An operator's console on a machine front is a folded steel shell, open at its left and right. Please design the piece that closes an end; the same piece should serve both.

Datum is the shell's top rear edge, against the machine. Outside, the shell is 105 mm deep and 228 mm high. Its lower front corner is cut off by a slope, from 43 mm above the bottom at the front to 27 mm back from the front at the bottom. The sheet is 1.5 mm, with 1.5 mm inside bend radii. A 4 mm steel frame closes the rear and butts against your part's inner face.

Nothing may stand out beyond the shell's ends, as hands slide along them. Loads are knocks and leaning hands. The joint must be permanent, and the console is painted after it is made. 240 a year.

Since nothing may stand out past the shell, I set the plate inside it, flush with its edge. An overlapping cap would add a raised rim just where hands slide.

The outline is the shell's section less its 1.5 mm wall: 103.5 mm deep and 225 mm high, with the same slope at the lower front. Corners are rounded to 1.5 mm, so that those at the bends seat in the shell's inside radii.

The plate is 1.5 mm DC01, the same thickness as the shell. Both edges then heat alike when they are welded, and the seam can be dressed flat before painting. It is laser cut and needs no bending. A flat plate without holes has no left or right hand, so one cut shape closes both ends.

CAD program (OpenSCAD, mm):

```openscad
// Console end.

$fn = 96;

SKIN = 1.5;
CONSOLE_D = 105;
CONSOLE_H = 228;
CONSOLE_CHIN = [27, 43];

// A closed outline through points, its corners rounded by r.
module outline(points, r) {
    offset(r = r) offset(delta = -r) polygon(points);
}

function console_section(inset = 0) =
    let (run = CONSOLE_CHIN[0], rise = CONSOLE_CHIN[1], lean = atan2(run, rise))
    [
        [0, inset - CONSOLE_H],
        [run - CONSOLE_D + inset * tan(45 - lean / 2), inset - CONSOLE_H],
        [inset - CONSOLE_D, rise - CONSOLE_H + inset * tan(lean / 2)],
        [inset - CONSOLE_D, -inset],
        [0, -inset]
    ];

translate([0, 0, -SKIN])
    linear_extrude(height = SKIN)
        outline(console_section(SKIN), SKIN);
```
